The boom bars of our lift arm are rectangular tubes, 90 mm high and 70 mm wide with 5 mm walls and 10 mm radii on their outside corners. Close their ends against dirt and moisture, and leave no sharp edge near the operator. Measure from the axis of the bar's last pin. The tube is cut off 48 mm beyond it, flat over the middle 31 mm of its height. From there the cut falls back at 45 degrees to the top and bottom edges, with 5 mm radii at the two changes. The closure carries no load. The next part of the arm is 66 mm from the pin, so keep within 60 mm. The bars are painted after assembly. We need 240 a year.

One strip with two 45 degree bends follows the whole cut end, where three flat pieces would need two more seams. It is laser-cut and bent from S235, which takes the weld and the paint.

Nothing loads it, so 4 mm is chosen for welding to a 5 mm tube. The inside bend radius is 5 mm, to match the tube's cut end. The outer face then lies 52 mm from the pin, inside the 60 mm limit.

The strip is 66 mm wide on a 70 mm tube. That leaves a 2 mm ledge along each side for the weld bead, so the bead need not stand out of the bar's side. The slanted wings stop about 1 mm inside the tube's top and bottom for the same reason.

The strip's four corners are rounded to 8 mm. Square ones would stand about 2 mm out of the tube's rounded corners, where they could cut the operator. The rounded ones stay about 0.8 mm inside, and the strip still covers the tube's opening. Its outer edges would be sharp from the laser, so they are rounded to 0.5 mm.

The part in build123d (millimetres):

```python
"""Bar cap. Its outer face lies on z = 0, 52 mm from the pin's axis, and its wings rise toward the pin; x runs along the bar's height."""

import math
from build123d import *

CAP_T, CAP_R, CAP_INSET = 4, 5, 2  # strips that close the tubes
CAP_CORNER, CAP_EDGE = 8, 0.5  # radii of the strip's four corners and of its outer edges
BAR_H = 90
BAR_W = 70
BAR_CHAMFER = 28


def cap_wing(chamfer):
    """Length of a cap's slanted wing, from the outside corner."""
    return round((chamfer - 1) * math.sqrt(2))


width = BAR_H
chamfer = BAR_CHAMFER
thickness = BAR_W

flat, wing = width / 2 - chamfer, cap_wing(chamfer) / math.sqrt(2)
with BuildPart() as part:
    with BuildSketch(Plane.XZ):
        with BuildLine():
            FilletPolyline((-flat - wing, wing), (-flat, 0), (flat, 0), (flat + wing, wing), radius=CAP_R + CAP_T)
            offset(amount=CAP_T, side=Side.LEFT)
        make_face()
    extrude(amount=thickness / 2 - CAP_INSET, both=True)
    fillet(part.edges().filter_by(GeomType.LINE).sort_by(SortBy.LENGTH)[:4], CAP_CORNER)  # the shortest straight edges are the corners
    fillet(part.edges().filter_by(Axis.X).group_by(Axis.Z)[0], CAP_EDGE)  # runs on round the whole outer face, whose edges are tangent

result = part.part
```
